- Front half of a toy robot's right shoulder. With a rear half, which meets it on the plane through the shoulder axis, it grips the arm and turns in the torso.
- Datum: the shoulder axis, at the arm's middle.
- The torso closes round a 12.2 mm bore that runs from 9.1 to 12.1 mm inward. The shoulder must turn freely there and not pull out.
- A rubber ring in that bore, 9.5 mm inside with 1.5 mm cord, brakes the turning. It wants a squeeze of a fifth.
- The arm's root is 11.3 mm wide and 12.8 thick, ends 5.5 above the axis and leaves downward. Its front wall has a 4.7 mm hole straight ahead of the datum.
- Worst load: 20 N sideways on the tip of the hand, 61 mm below the axis.
- Only the back may show a fastener.
- 50,000 a year.

Splitting the shoulder on its axis lets the arm be laid in and the stub carry a flange at its inner end. Flange and groove also leave the mould in one straight pull.

The stub is 12 mm across. Its 15.4 mm flange sits 0.25 behind the bore and the drum's face 0.1 in front. The ring groove is 9.8 across, so the 1.5 cord has 1.2 mm of room. There the closed stub is a tube with a 6.2 bore: 1220 N mm on 78 mm³ is 16 MPa, shared by both halves.

The arm leaves through a lined slot with 0.1 mm of play. Ribs beside its root, 4.4 above and below the axis, take the other end of a sideways push, about 57 N. A 4.4 mm boss passes through the arm's hole and takes a 2 mm thread-forming screw from behind.

It is injection moulded in ABS, and every rib and boss tapers towards the seam. The drum's skin is 1.5 mm thick, the stub 1.8 under the groove, the flange and the drum's inner face 2.4.

The slot's lining is a wall of 1.5 mm along each side, with none in front. Solid out to the skin, it would be up to 3.5 mm thick on the outer side and 2.4 in front, and sink where it shows. The walls run on to the skin ahead of the slot, since a gap behind them couldn't leave the mould. A sideways push bears at the slot's mouth with 57 + 20 = 77 N, where wall and skin join. The outer wall meets the skin in a corner 2.2 mm thick, which may still show as a faint line. Against the inner face 3.2 mm remain, but a sink there faces the torso.

The model, in CadQuery:

```python
"""Right barrel front."""

import math
import cadquery as cq

RIGHT = 1
LEFT = -1
DRAFT = math.tan(math.radians(0.6))
SMALL_PILOT = 1.65
SMALL_BOSS = 4.2
RUNNING = 0.25
WALL = 1.8
TORSO_HALF = 40
SHOULDER_X = 50.3
BARREL_R, BARREL_END_R, BARREL_CHAMFER_X, BARREL_END_X, LIMB_WALL = 12.6, 8.6, 6.2, 10.4, 1.5
BARREL_INNER_CHAMFER = 1.6
STUB_D = 12
STUB_FLANGE_D = 15.4
STUB_ROOT_T = 2.4
SEAT_HIGH = 1.2
GROOVE_D = 9.8
GROOVE_W = 1.8
GROOVE_X = TORSO_HALF + (SEAT_HIGH - WALL) / 2
BAR_W = 11.3
BAR_T = 12.8
BAR_PLAY, ROOT_RIBS, ROOT_RIB_T, SLOT_LINING = 0.1, (-4.4, 4.4), 1.2, 5.4


def pin(d, length, flare=False):
    """A round peg, boss or hole along Y, d across at the origin. It narrows by the draft, or widens if it flares."""
    end_r = d / 2 + (1 if flare else -1) * DRAFT * length
    return cq.Workplane(obj=cq.Solid.makeCone(d / 2, end_r, length, cq.Vector(0, 0, 0), cq.Vector(0, 1, 0)))


def rib(x, z, w, h, length, flare=False):
    """A rib, pad or pocket along Y from (x, 0, z), w by h at its origin, drafted like a pin."""
    more = (2 if flare else -2) * DRAFT * length
    return (
        cq.Workplane(cq.Plane((x, 0, z), (1, 0, 0), (0, 1, 0)))
        .rect(w, h)
        .workplane(offset=length)
        .rect(w + more, h + more)
        .loft(ruled=True)
    )


def barrel_body(wall=0):
    """The right barrel with its flanged stub; with a wall, the room inside."""
    face = TORSO_HALF + SEAT_HIGH + 0.1 - SHOULDER_X
    flange = TORSO_HALF - WALL - RUNNING - SHOULDER_X
    if wall:
        floor, bore = face + STUB_ROOT_T * wall / LIMB_WALL, GROOVE_D / 2 - 1.2 * wall
        profile = [(flange - 3, 0), (flange - 3, bore), (floor, bore), (floor + 0.15, BARREL_R - wall),
                   (BARREL_CHAMFER_X - 0.4 * wall, BARREL_R - wall), (BARREL_END_X - wall, BARREL_END_R - 0.4 * wall), (BARREL_END_X + 0.5 - wall, 0)]
    else:  # stub, groove and flange
        near, far = (GROOVE_X - SHOULDER_X + way * GROOVE_W / 2 for way in (LEFT, RIGHT))
        profile = [(flange - STUB_ROOT_T - 0.1, 0), (flange - STUB_ROOT_T, STUB_FLANGE_D / 2), (flange - 0.05, STUB_FLANGE_D / 2), (flange, STUB_D / 2),
                   (near - 0.03, STUB_D / 2), (near, GROOVE_D / 2), (far, GROOVE_D / 2), (far + 0.03, STUB_D / 2), (face, STUB_D / 2),
                   (face + 0.12, BARREL_R - BARREL_INNER_CHAMFER), (face + BARREL_INNER_CHAMFER, BARREL_R), (BARREL_CHAMFER_X, BARREL_R), (BARREL_END_X, BARREL_END_R),
                   (BARREL_END_X + 0.05, BARREL_END_R - 1.2), (BARREL_END_X + 0.45, BARREL_END_R - 1.5), (BARREL_END_X + 0.65, 0)]
    return cq.Workplane("XZ").polyline(profile).close().revolve(360, (0, 0, 0), (1, 0, 0))


def barrel_slot():
    """Where the arm leaves a barrel half."""
    return rib(0, -BARREL_R, BAR_W + 2 * BAR_PLAY, 2 * SLOT_LINING + 1, BAR_T / 2 + BAR_PLAY)


inside = pin(SMALL_BOSS + 0.2, BARREL_R, flare=True)
# Walls along the slot, and ribs on both sides of the arm's root, take a sideways push on the claw; the slot's cut takes the play off the walls
for hand in (LEFT, RIGHT):
    inside = inside.union(
        rib(hand * (BAR_W + BAR_PLAY + LIMB_WALL) / 2, -BARREL_R, LIMB_WALL + BAR_PLAY, 2 * SLOT_LINING, BARREL_R, flare=True)
    )
    for z in ROOT_RIBS:
        inside = inside.union(rib(hand * (BAR_W / 2 + BAR_PLAY + 2), z, 4, ROOT_RIB_T, BARREL_R, flare=True))
inside = inside.intersect(barrel_body(LIMB_WALL / 2))

front_room = cq.Workplane("XY").box(60, 30, 60, centered=(True, False, True))

result = (
    inside.union(barrel_body().cut(barrel_body(LIMB_WALL)))
    .intersect(front_room)
    .cut(barrel_slot())
    .cut(pin(SMALL_PILOT, BARREL_R - LIMB_WALL - 0.3))
)
```
